- Hand lever that tightens the lock bolt of a folding drone arm, 400 a year.
- Datum: the lever's pivot, a vertical barrel 30 mm long. x points outward along the arm, y toward the arm's axis.
- The barrel's ends turn in bushes of 14 mm outside diameter, 6 mm long.
- An M8 bolt runs through the barrel along x. Its disc springs (16 mm) and 13 mm nut lie behind; the bolt ends at x = −24.5. A spanner must reach the nut with the lever open.
- The lever pushes on a greased bronze shoe at x = 12.5, which has a 0.8 mm lip to clear when open. Bolt load when shut: 3 kN.
- A 36 mm tube has its axis at y = 31; the shut lever may rest on it.
- A spring leaf at x = −86 has a window 9 mm wide, from y = −6.2 to −0.5, to catch the lever.
- Pocket height: 38.5 mm. Hand force: 100 N at most. Rain and grit.

I make the lever and its eccentric one piece, so a single swing tightens the bolt. The cam has a radius of 10.5 mm and a throw of 2 mm. Shut, it stands 7° past centre, and the bolt's pull presses the lever's foot onto the tube. Swung out by 112°, it gives back 2.5 mm, enough to clear the lip.

With friction of 0.1 the cam needs 3,000 x 0.1 x 10.5 = 3.2 N m. Throw and bushes bring that to about 6.4 N m, or 75 N at the end, 85 mm from the pivot; this is to be tested.

The 3 kN bears on 21 mm of cam width, so I mill the lever from 7075 and anodise it. A 17 mm slot clears the nut and leaves 6.5 mm cheeks, which see about 40 MPa from the hand.

A tooth 8 mm wide snaps into the leaf. Its holding face is square, so a pull on the lever can't cam the leaf aside.

The model, in CadQuery:

```python
"""Lock lever. About its barrel. Shut, the eccentric stands past centre and the foot lies on the root tube. 75 N at its end shut it."""

import cadquery as cq
from math import cos, radians, sin

LEAD = 0.5  # lead-in chamfer of bores and spigots
BLOCK_HALF = 40
HINGE_Y = 31
ROOT_TUBE_D = 36
BAR_HALF = 15
WINDOW_X0, WINDOW_X1, WINDOW_H, WINDOW_R = 223, 245, 11, 2
EYE_T = 9
CAM_R, CAM_THROW, CAM_PAST = 10.5, 2, 7
SHOE_X = 290
BARREL_D = 14
NUT_WAY_H, NUT_WAY_L, NUT_WAY_Y = 17, 26, 1.5  # with the lever open, the nut's hexagon stands clear of the cam for a spanner
BARREL_X = SHOE_X - CAM_R - CAM_THROW * cos(radians(CAM_PAST))
LEVER_X0, LEVER_T, LEVER_FOOT_X = 192, 8, (214, 220)
TOOTH_L, TOOTH_W, TOOTH_Y = 2.4, 8, -37  # its outer face is square to the catch, its inner face a ramp


def polar(r, angle):
    return (r * cos(radians(angle)), r * sin(radians(angle)))


def block(x0, x1, y0, y1, z0, z1):
    return cq.Workplane("XY", origin=(x0, y0, z0)).box(x1 - x0, y1 - y0, z1 - z0, centered=False)


CAM = polar(CAM_THROW, -CAM_PAST)

face, foot, end, tooth = HINGE_Y - BLOCK_HALF, HINGE_Y - ROOT_TUBE_D / 2, LEVER_X0 - BARREL_X, HINGE_Y + TOOTH_Y
back, reach, feet = face + LEVER_T, CAM_R + CAM_THROW + 1, [x - BARREL_X for x in LEVER_FOOT_X]

lever = (
    block(end, 0, face, back, -BAR_HALF, BAR_HALF)
    .union(block(*feet, face, foot, -BAR_HALF, BAR_HALF))
    .union(cq.Workplane("XY").center(*CAM).circle(CAM_R).extrude(BAR_HALF, both=True))
)
lever = (
    lever.edges("|Z")
    .edges(cq.selectors.BoxSelector((feet[0] - 1, back - 1, -1), (CAM[0] - CAM_R + 1, back + 1, 1)))
    .fillet(5.5)
)
lever = lever.edges("|Z").edges(cq.selectors.NearestToPointSelector((-CAM_THROW, face, 0))).fillet(5.5)
lever = lever.edges("|Z").edges(cq.selectors.NearestToPointSelector((end, face, 0))).fillet(1.5)

lever = lever.union(
    cq.Workplane("XY")
    .polyline([(end, tooth), (end - TOOTH_L, tooth), (end - TOOTH_L, tooth + 0.8), (end, back)])
    .close()
    .extrude(TOOTH_W / 2, both=True)
)

lever = lever.cut(cq.Workplane("XY").circle(BARREL_D / 2).extrude(BAR_HALF, both=True))
lever = lever.edges("%CIRCLE").filter(lambda e: abs(e.radius() - BARREL_D / 2) < 0.01).chamfer(LEAD)

# the bolt's slot and the nut's window
lever = (
    lever.cut(block(-CAM_R, reach, -reach, reach, -EYE_T / 2, EYE_T / 2))
    .cut(block(-NUT_WAY_L, 0, -reach, reach, -NUT_WAY_H / 2, NUT_WAY_H / 2).edges("|Y").fillet(EYE_T / 2))
    .cut(
        block(WINDOW_X0 - BARREL_X, WINDOW_X1 - BARREL_X, -reach, reach, -WINDOW_H / 2, WINDOW_H / 2)
        .edges("|Y")
        .fillet(WINDOW_R)
    )
)
lever = lever.cut(block(-CAM_R, reach, NUT_WAY_Y, reach, -NUT_WAY_H / 2, NUT_WAY_H / 2))  # the nut's way as the lever opens

result = lever
```
